Top housing of a round floor robot, indoors, 300,000 a year. Datum: floor under the middle; y rearward.

- Base: rim at z 26, radius 173.8. Ten posts end at z 58 in 7.6 mm collars, at (±52, −138), (±136, −69.5), (±140, 70), (±100, 123), (±76, 60).
- Bin: lifts out through x ±96, y −42 to 48.
- Scanner: feet at z 66, (±31, 76) and (±18, 143); its motor hangs to z 53 at (44, 120). Its cover: z 71.3, (±47, 66) and (±33, 147).
- Lid: underside z 75.5; hinge pins 3 × 20 at (±84, 113), z 69.5. A plate 25 × 19.3 × 1.5 holds each pin down, with screws at x ±76 and ±92, y 105.5. Steel discs 0.5 thick under the lid at (±55, −120) meet magnets 6 × 3 glued into this housing.
- Rear panel: hooks catch at z 66, (±111, 105) and (±73, 128).
- Round key: 34.4 across at y −125; its board at z 63.5, x ±24.
- Bumper: covers the front, slides back 3.
- Rear window: 74 wide, z 26.6 to 62, glued on the outside of the rear wall; an infrared receiver looks out through it at x 0, z 36.4.
- Tapping screws: 2.9 up through the ten posts, 2.2 for all else that is screwed to this housing.

Blower air (outlet 460 mm²) leaves behind. The 3.9 kg robot may be lifted by this housing.

This housing takes knocks and carries many seats at fixed heights, so it is one PC-ABS injection moulding. Nearly all of it opens up or down. One slide at the rear forms the vents and the opening behind the window.

Ten bosses hang from the deck to z 58 and enter the base's collars, which guide the two halves together. Lifting the robot puts 38 / 10 = 4 N on each. The deck is 2.5 thick, with ribs underneath and a skirt round the bin's opening.

The scanner stands in a pocket 124 wide with its floor at z 60. Posts in it set the heights of scanner and cover, and holes let the motor and lead through. Each hinge pin lies in a groove that is open on top, so the lid goes on from above.

The rear wall has 32 slots of about 2.4 by 21, or 1,600 mm². That is over three times the blower's outlet, so the air slows down as it leaves.

The part in CadQuery (millimetres):

```python
"""Upper shell."""

import math
import cadquery as cq

WALL, DRAFT = 2.5, 0.6
BIG_PILOT = 2.3
SMALL_PILOT = 1.75
SMALL_BOSS = 5
GLUE_PLAY = 0.1  # on each side of what is glued in
REAR_R = 173.8
SEAM = 26
DECK = 73.5
RIM = 74.6
CEILING = DECK - WALL
RIM_STEP = [(173, 69), (172, 71), (168.5, 72.2), (166, RIM)]
RIM_JOINT = ((160, 2), (175, 8.2))  # middle of the slanted gap between bumper and upper shell
TOWER_TOP = 58
TOWERS = [(s * x, y) for x, y in ((52, -138), (136, -69.5), (140, 70), (100, 123), (76, 60)) for s in (1, -1)]
WINDOW_TOP = 62
VENT_X, VENT_PITCH, VENT_COUNT, VENT_Z = 45, 5, 16, (33, 54)
BAND_X, SHELL_RIBS = (39, 125), [(104, 145, 77.2, 78.8), (60, 92, 135.2, 136.8), (122.2, 123.8, 58, 110), (112, 156, 53.6, 55.2)]
LID_R = 160
LID_TOP = 78
LID_UNDER = LID_TOP - WALL
POCKET_FLOOR, POCKET_W, POCKET_Y = 60, 124, (50.3, 157)  # seat of the lidar
TURRET_FOOT, TURRET_SCREWS = 71.3, [(s * x, y) for x, y in ((47, 66), (33, 147)) for s in (1, -1)]
LIDAR_SCREWS = [(s * x, y) for x, y in ((31, 76), (18, 143)) for s in (1, -1)]
LIDAR_SEAT = 66
LIDAR_MOTOR = (44, 120)
KEY_Y = -125
KEY_R = 17.2
BEZEL_R = 18.9
KEY_BOARD_Z = 61.9
KEY_SCREW_X = 24
HINGE_X = 84
HINGE_Y = 113
HINGE_Z = 69.5
HINGE_SCREW = (8, -7.5)
HINGE_PIN = 20
NECK_W = 8
FOOT_SCREW_Y = 75
LID_RESTS, LID_MAGNETS, STRIKER = [(70, -120), (-70, -120)], [(55, -120), (-55, -120)], (10, 0.5)  # the magnets keep the lid shut upside down
PANEL_HOOKS, PANEL_CATCH = [(s * x, y) for x, y in ((111, 105), (73, 128)) for s in (1, -1)], 66
BUMP = 3
BAY = (-96, 96, -42, 48)
BAY_TOP = 60
BOARD_T = 1.6


def polar(r, angle):
    return r * math.cos(math.radians(angle)), r * math.sin(math.radians(angle))


def grown(box, by):
    return box[0] - by, box[1] + by, box[2] - by, box[3] + by


def rect(x0, x1, y0, y1, r=0, at=((0, 0),)):
    """A rectangle with rounded corners, repeated about each of the points."""
    centres = [(x + (x0 + x1) / 2, y + (y0 + y1) / 2) for x, y in at]
    outline = cq.Sketch().push(centres).rect(x1 - x0, y1 - y0).reset()
    if r:
        outline = outline.vertices().fillet(r).reset()
    return outline


def discs(points, d):
    return cq.Sketch().push(points).circle(d / 2).reset()


def drafted(outline, z0, z1, taper=DRAFT):
    """The outline at z0, drawn to z1; it narrows on the way."""
    return cq.Workplane("XY", origin=(0, 0, z0)).placeSketch(outline).extrude(z1 - z0, taper=taper)


def bore(outline, z0, z1):
    return drafted(outline, z0, z1, 0)


def turned(*profile):
    """A profile of (radius, z), revolved about z; its seam lies toward -x."""
    solid = cq.Workplane("XZ").polyline(profile).close().revolve(360, (0, 0, 0), (0, 1, 0))
    return solid.rotate((0, 0, 0), (0, 0, 1), 187)


def behind_joint(shift):
    """The plan of all that lies behind the joint of bumper and upper shell, moved back by shift."""
    (x0, y0), (x1, y1) = RIM_JOINT
    y2 = y1 + (y1 - y0) / (x1 - x0) * 10
    x3, y3 = x0 - 10, y0 - (y2 - y1)
    return [(-x1 - 10, y2 + shift), (-x3, y3 + shift), (x3, y3 + shift), (x1 + 10, y2 + shift), (x1 + 10, 200), (-x1 - 10, 200)]


def both_sides(points):
    return [(s * x, y) for x, y in points for s in (1, -1)]


HINGE_SCREWS = both_sides([(HINGE_X + s * HINGE_SCREW[0], HINGE_Y + HINGE_SCREW[1]) for s in (1, -1)])
HINGE_PLATE = (-12.5, 12.5, -12.3, 7)
MAGNET_TOP = LID_UNDER - STRIKER[1] - 0.3


def pocket_outline(by=0):
    y0, y1 = POCKET_Y
    return (
        cq.Sketch()
        .push([(0, (y0 + y1) / 2)])
        .rect(POCKET_W + 2 * by, y1 - y0 + 2 * by)
        .reset()
        .vertices("<Y")
        .fillet(6 + by)
        .reset()
        .vertices(">Y")
        .fillet(34 + by)
        .reset()
    )


hinges = both_sides([(HINGE_X, HINGE_Y)])
key_screws = both_sides([(KEY_SCREW_X, KEY_Y)])

# Rear wall with its stepped rim and two raised bands
proud = turned((0, SEAM + 0.2), (REAR_R + 0.6, SEAM + 0.2), (REAR_R, WINDOW_TOP), (0, WINDOW_TOP))
band = proud.intersect(
    cq.Workplane("XZ", origin=(0, 110, 0))
    .placeSketch(rect(*BAND_X, SEAM - 4, WINDOW_TOP - 2, 2))
    .extrude(-80, taper=DRAFT)
)
# The inside of the rear wall
shell_room = turned((0, SEAM + 0.2), (REAR_R - WALL, SEAM + 0.2), (170.8, 68.4), (167.4, 70.1), (165.1, 72.4), (161.6, 72.4), (161, CEILING), (0, CEILING))
shell = (
    turned((0, SEAM + 0.2), (REAR_R, SEAM + 0.2), *RIM_STEP, (LID_R + 0.8, RIM), (LID_R + 0.7, DECK), (0, DECK))
    .union(band)
    .union(band.mirror("YZ"))
    .cut(shell_room)
    .intersect(
        cq.Workplane("XY", origin=(0, 0, RIM + 1))
        .polyline(behind_joint(BUMP / 2 + 0.1))
        .close()
        .extrude(SEAM - RIM - 1, taper=DRAFT)
    )
)

# Front half: the deck, and the ledge that the bumper slides on
front = turned((0, DECK), (155, DECK), (155.3, 72.3), (161, 72.3), (161.1, 70.1), (154, 70.1), (153.4, CEILING), (0, CEILING))
shell = shell.union(front.cut(cq.Workplane("XY", origin=(0, 0, 60)).polyline(behind_joint(5)).close().extrude(20)))

# Skirt of the bay, finger recess, lidar seat and hinge seats
shell = (
    shell.union(drafted(rect(*grown(BAY, 2.35), 6), CEILING, BAY_TOP + 0.2))
    .union(drafted(rect(-20.2, 20.2, BAY[2] - 18.2, BAY[2] + 5, 6), CEILING, 64 - WALL))
    .union(drafted(pocket_outline(2), DECK - 0.9, POCKET_FLOOR - WALL))
    .union(drafted(rect(*grown(HINGE_PLATE, 2.1), 2, at=hinges), CEILING, HINGE_Z - 0.7))
    .union(drafted(rect(-HINGE_PIN / 2 - 1.6, HINGE_PIN / 2 + 1.6, -3.2, 3.2, at=hinges), HINGE_Z - 0.7, HINGE_Z - 3.5))
    .union(drafted(discs(HINGE_SCREWS, SMALL_BOSS), HINGE_Z - 0.7, 64))
    .union(drafted(rect(-6, 6, -1.9, 3.9, at=PANEL_HOOKS), DECK - 0.9, PANEL_CATCH))
)
# All that opens upward
shell = (
    shell.cut(drafted(rect(*grown(BAY, 0.15), 4), DECK, BAY_TOP + 0.2))
    .cut(drafted(rect(-18, 18, BAY[2] - 16, BAY[2] + 5, 4), DECK, 64))
    .cut(drafted(pocket_outline(), DECK, POCKET_FLOOR))
    .cut(bore(rect(*grown(HINGE_PLATE, 0.3), 1, at=hinges), DECK, HINGE_Z + 1.5))
    .cut(drafted(rect(-NECK_W / 2 - 0.4, NECK_W / 2 + 0.4, FOOT_SCREW_Y - HINGE_Y - 5, 5.3, at=hinges), DECK, HINGE_Z - 3.5))
    .cut(bore(rect(-HINGE_PIN / 2 - 0.2, HINGE_PIN / 2 + 0.2, -1.5, 1.5, at=hinges), HINGE_Z - 1.5, HINGE_Z + 1.5))
    .cut(drafted(rect(-4.3, 4.3, -0.25, 2.3, at=PANEL_HOOKS), DECK, PANEL_CATCH))
)
shell = (
    shell.union(drafted(discs(TURRET_SCREWS, SMALL_BOSS), POCKET_FLOOR, TURRET_FOOT))
    .union(drafted(discs(LIDAR_SCREWS, SMALL_BOSS), POCKET_FLOOR, LIDAR_SEAT))
    .union(drafted(discs(TOWERS, 6.6), CEILING + 0.5, TOWER_TOP))
    .union(drafted(discs(LID_RESTS, 4), DECK, LID_UNDER))
    .union(drafted(discs(LID_MAGNETS, 9.5), DECK, MAGNET_TOP))
    .union(drafted(discs(LID_MAGNETS, 9.5), CEILING, CEILING - 1))
    .cut(bore(discs(LID_MAGNETS, 6 + 2 * GLUE_PLAY), MAGNET_TOP - 3, MAGNET_TOP))
)

# Ribs under the deck, and a skirt behind the bumper
for box in SHELL_RIBS:
    rib = drafted(rect(*box), DECK - 0.9, CEILING - 11)
    shell = shell.union(rib).union(rib.mirror("YZ"))
inset = (70.1 - 59.5) * math.tan(math.radians(DRAFT))
skirt = turned((158.7, 70.1), (161, 70.1), (161 - inset, 59.5), (158.7 + inset, 59.5)).intersect(
    cq.Workplane("XY", origin=(0, 0, 70.1))
    .polyline([(0, 0), polar(2 * 161, -57 - 90), polar(2 * 161, 57 - 90)])
    .close()
    .extrude(59.5 - 70.1, taper=DRAFT)
)
shell = shell.union(skirt)

# Bezel of the keys, their guide and the key board's bosses
guides = both_sides([((KEY_R + 0.4 + 20) / 2, KEY_Y)])
guide_w = 20 - (KEY_R + 0.4)
shell = (
    shell.union(drafted(discs([(0, KEY_Y)], 2 * BEZEL_R), DECK, LID_TOP - 0.2))
    .union(drafted(discs([(0, KEY_Y)], 41), CEILING, CEILING - 2.8))
    .cut(bore(discs([(0, KEY_Y)], 37.8), CEILING - 3, CEILING))
    .union(drafted(rect(-guide_w / 2, guide_w / 2, -0.8, 0.8, at=guides), CEILING, CEILING - 2.8, 0))
    .cut(drafted(discs([(0, KEY_Y)], 2 * KEY_R + 0.6), CEILING, LID_TOP))
    .union(drafted(discs(key_screws, SMALL_BOSS), CEILING, KEY_BOARD_Z + BOARD_T))
)

# Holes, vents and the opening behind the rear window
shell = (
    shell.cut(bore(discs(TOWERS, BIG_PILOT), TOWER_TOP, CEILING - 0.3))
    .cut(bore(discs(TURRET_SCREWS + LIDAR_SCREWS, SMALL_PILOT), POCKET_FLOOR, TURRET_FOOT))
    .cut(bore(discs(HINGE_SCREWS + key_screws, SMALL_PILOT), 60, CEILING))
    .cut(bore(discs([LIDAR_MOTOR], 27), POCKET_FLOOR - WALL, POCKET_FLOOR))
    .cut(bore(rect(39, 59, 76, 94, 3), POCKET_FLOOR - WALL, POCKET_FLOOR))
)
vents = cq.Workplane("XY")
for x in [s * (VENT_X + k * VENT_PITCH) for k in range(VENT_COUNT) for s in (1, -1)]:
    vents.add(
        cq.Workplane("XZ", origin=(x, math.sqrt(177 ** 2 - x * x), sum(VENT_Z) / 2))
        .rect(2.4, VENT_Z[1] - VENT_Z[0])
        .extrude(10, taper=DRAFT)
    )
shell = shell.cut(vents)
shell = shell.cut(
    cq.Workplane("XZ", origin=(0, 176, 0)).placeSketch(rect(-28, 28, 29, 48, 2)).extrude(12, taper=DRAFT)
)

result = shell
```
